This is the fixed upright of a folding stool's base. Heights are above the floor.

- A plated post, 22.03 mm across, slides inside. Its lower end stands at 127 mm at the highest setting and 67 mm at the lowest.
- An M8 bolt crosses both at 221 mm. Under its head is a square neck, nominally 8 mm and at most 8.58 mm, which must not turn.
- A fixed collar of 25 mm bore is centred at 188 mm. Three inward dimples, 120° apart and one in line with the nut, are 9.5 mm wide and 1 mm deep.
- A ring of 24.7 mm bore and 4.5 mm height is joined on, underside at 197.5 mm.
- A second collar, bore 25.5 mm, slides with its centre between 41 and 137 mm. An M3 screw at 29.7 mm, on the nut's side, stops it.
- The seat's socket comes down to 256 mm.

Load is 1,000 N down, or 45 N m of lean. The nut should be able to squeeze out the post's play. Indoor use, sweaty hands. 20,000 a year.

The collar fixes the outside at 25 mm. I use drawn S355 tube with a 1.3 mm wall. Its 22.4 mm bore leaves 0.34 mm round the post once the bore is plated too, and the dimples stop 0.3 mm short of the post's path.

The tube runs from 24 to 229 mm, so it is 205 mm long and guides 102 mm of post at the highest setting. The bolt's hole is round on the nut's side and a 9 mm square with R1.5 corners on the head's side, which takes the largest neck if its corners are rounded at least 0.8 mm. At least 3.5 mm of metal closes the holes under the rim, yet the mouth is thin enough for the nut to squeeze.

Three 10 mm holes take the dimples, and an M3 thread takes the stop screw. Above 197.5 mm the outside is turned to 24.6 mm, and the shoulder sets the ring's height. Sawing, turning, drilling, tapping and one broached hole make it. Both ends are chamfered 0.3 mm to remove burrs, and chrome resists sweat.

The model, in OpenSCAD:

```openscad
// Outer tube. Stands on z = 0, which is 24 mm above the floor; the bolt's holes and the stop screw's thread lie along x.

$fn = 96;

LEGS = 3;
// collars, tripod open
UPPER_Z = 188;
LOWER_Z = 41;
UPPER_H = 19;
LOWER_H = 17;
PEG_HOLE = 10;
// drawn tube; its raw bore leaves play for the plated post, which the wing nut closes at the mouth
TUBE_D = 25;
TUBE_WALL = 1.3;
TUBE_Z = 24;
TUBE_L = 205;
TUBE_EDGE = 0.3;  // takes the burr off the ends
BEAD_Z = UPPER_Z + UPPER_H / 2;
MOUTH_D = 24.6;  // turned down to a shoulder, which sets the ring's height while it is brazed on
BOLT_Z = 221;
BOLT_HOLE = 8.5;
// the holes on the head's side are square, for the largest neck of an ISO 8678 M8 bolt
SQUARE_HOLE = 9;
SQUARE_CORNER = 1.5;
STOP_D = 3;
STOP_HEAD = 5.6;
STOP_Z = LOWER_Z - LOWER_H / 2 - STOP_HEAD / 2;

// Hole through the wall on the +x side.
module side_hole(d) {
    rotate([0, 90, 0])
        cylinder(d = d, h = TUBE_D);
}

// Cross holes along x: round on the nut's side, square on the head's.
module bolt_holes() {
    side_hole(BOLT_HOLE);
    rotate([0, -90, 0])
        linear_extrude(TUBE_D)
            offset(r = SQUARE_CORNER)
                square(SQUARE_HOLE - 2 * SQUARE_CORNER, center = true);
}

module tube() {
    outer = TUBE_D / 2;
    mouth = MOUTH_D / 2;
    bore = outer - TUBE_WALL;
    shoulder = BEAD_Z - TUBE_Z;

    rotate_extrude()
        polygon([
            [bore + TUBE_EDGE, 0],
            [outer - TUBE_EDGE, 0],
            [outer, TUBE_EDGE],
            [outer, shoulder],
            [mouth, shoulder],
            [mouth, TUBE_L - TUBE_EDGE],
            [mouth - TUBE_EDGE, TUBE_L],
            [bore + TUBE_EDGE, TUBE_L],
            [bore, TUBE_L - TUBE_EDGE],
            [bore, TUBE_EDGE]
        ]);
}

difference() {
    tube();

    translate([0, 0, BOLT_Z - TUBE_Z])
        bolt_holes();

    translate([0, 0, UPPER_Z - TUBE_Z])
        for (i = [0 : LEGS - 1])
            rotate([0, 0, i * 360 / LEGS])
                side_hole(PEG_HOLE);

    translate([0, 0, STOP_Z - TUBE_Z])
        side_hole(STOP_D);
}
```
